For the front of a robot vacuum, where two camera lenses look out through a dark window:

- The window is part of a polycarbonate shell of 169.3 mm outer radius, 1.5 mm thick, that leans back by 0.8°. It has a cut-out of 60 x 10.4 mm, corner radius 2, centred 45.3 mm above the floor. This part fills the cut-out.
- Lenses: 7 mm across, 10.4 mm to each side of the centre line at the same height. Their fronts lie 7.5 mm behind the window's outer face.
- Each lens sees 50° across and 40° in height, from a small pupil at its front.
- Nothing supports the part from behind; only the cut-out's edge touches it.
- It sits behind the bumper's outer skin, so it meets dust and wiping, but no knocks.
- 200,000 a year.

Each lens needs a clear view, and the rest of the cut-out should look closed. The view sets the holes: at 7.5 mm, half of 50° opens to 3.5 mm and half of 40° to 2.7 mm. Holes of 9 x 7 mm give 4.5 and 3.5, which leaves 1 mm at the sides and 0.8 mm above and below for misplacement. The holes' corners are rounded to only 1 mm, which leaves 0.8 mm there too; with a radius of 2.5 mm only 0.2 mm would be left, and a lens that sits slightly off would lose a corner of its picture.

The outline is 0.08 mm smaller than the cut-out on every side, a fine gap that adhesive fills. As only the edge holds it, the mask keeps the window's full 1.5 mm thickness and its curve, so the faces run through without a step. Above and below the holes, bars of 1.6 mm remain.

It is moulded in polycarbonate like the window, so both expand alike and take the same adhesive. The tool parts along the curved edge. The holes are open, so dust can reach the lenses; that is the price of a view without reflections.

The part in CadQuery (millimetres):

```python
"""Lens mask."""

import math
import cadquery as cq

THIN = 1.5
SKIN_DRAFT = 0.8
BODY_R = 173.5
FRONT_WINDOW_R = 169.3
MASK, MASK_Z, LENS_X = (60, 10.4), 45.3, 10.4

SLOPE = math.tan(math.radians(SKIN_DRAFT))


def skin_r(z, depth=0):
    """The radius of the drafted side wall at this height, or so far under it."""
    return BODY_R - depth + (47 - z) * SLOPE


def curved(outer, inner):
    """The layer between two depths under the side wall, with the body's axis along y."""
    return (
        cq.Workplane("XY")
        .polyline([(skin_r(0, inner), 0), (skin_r(0, outer), 0), (skin_r(90, outer), 90), (skin_r(90, inner), 90)])
        .close()
        .revolve(360, (0, 0, 0), (0, 1, 0))
    )


sunk = BODY_R - FRONT_WINDOW_R
front = cq.Workplane("XY", origin=(0, MASK_Z, 160))

outline = front.rect(MASK[0] - 2 * 0.08, MASK[1] - 2 * 0.08).extrude(15).edges("|Z").fillet(2 - 0.08)
windows = (
    front.pushPoints([(LENS_X, 0), (-LENS_X, 0)])
    .rect(9, 7)
    .extrude(15)
    .edges("|Z")
    .fillet(1)  # a larger radius would leave less margin at the view's corners
)

result = curved(sunk, sunk + THIN).intersect(outline).cut(windows)
```
